- 400 a year, for an air-fed welding head. This part sets the stroke by hand, from 20 to 45 mm.
- Datum: the shoulder on the cylinder's rear rod, with the head retracted. Ahead of it the rod is 16 mm; behind it an M14 × 1.5 thread runs from 3 to 55 mm.
- It lands on a urethane washer, 18 mm bore, whose face lies 40.8 mm ahead of the datum, inside a tube of 27 mm bore.
- That tube ends 0.2 mm behind the datum. A spanner must reach this part beyond it at every setting.
- A lock nut, 7 mm high, jams it from behind and must stay on the thread.
- Load: 603 N at the landing face.
- Workshop air, some oil.

At 20 mm of stroke the front face must stand 20.8 mm ahead of the rod's shoulder, over the thicker shank. So the front is bored 17 mm for a depth of 22 mm, and only the rear is tapped M14 × 1.5, over about 17 mm.

The length has two limits. At 20 mm of stroke, 21 mm of the sleeve is hidden in the tube. At 45 mm, sleeve and nut must still fit on the thread, which allows 43.8 mm. I choose 40 mm. That leaves 19 mm showing at the short setting, enough for flats 22 mm across and 12 mm long.

The outside is 24 mm, with 1.5 mm of air all round in the tube. The face meets the washer between 18 and 23 mm, 161 mm², so 603 N gives 3.7 MPa. Free-cutting steel turns and taps cleanly; zinc plating keeps rust off the thread.

The part in CadQuery (millimetres):

```python
"""Stop sleeve. z = 0 is its rear face, where the lock nut bears, not the rod's shoulder; z points ahead, to the washer."""

import math
import cadquery as cq

M14_FINE = (14, 1.5, 12.5)
POINT = math.tan(math.radians(31))  # length of a drill's point for each mm of its radius
LEAD = 0.5  # lead-in chamfer
SLEEVE_D, SLEEVE_L, SLEEVE_FLATS, SLEEVE_FLATS_L = 24, 40, 22, 12
SLEEVE_BORE, SLEEVE_BORE_L = 17, 22


def drilled_hole(d, depth):
    """A blind hole that ends in the drill's point, down from z = 0."""
    return (
        cq.Workplane("XZ")
        .polyline([(0, 0), (d / 2, 0), (d / 2, -depth), (0, -depth - d / 2 * POINT)])
        .close()
        .revolve(360, (0, 0, 0), (0, 1, 0))
    )


def spanner_flats(across, z, length):
    """Two flats that face +y and -y."""
    return (
        cq.Workplane("XY", origin=(0, 0, z))
        .pushPoints([(0, side * across) for side in (1, -1)])
        .box(2 * across, across, length, centered=(True, True, False))
    )


sleeve = (
    cq.Workplane("XY")
    .circle(SLEEVE_D / 2)
    .extrude(SLEEVE_L)
    .faces("|Z")
    .edges()
    .chamfer(LEAD)
    .faces(">Z")
    .workplane()
    .hole(M14_FINE[0])
    .cut(drilled_hole(SLEEVE_BORE, SLEEVE_BORE_L).translate((0, 0, SLEEVE_L)))
    .cut(spanner_flats(SLEEVE_FLATS, 0, SLEEVE_FLATS_L))
)

result = sleeve
```
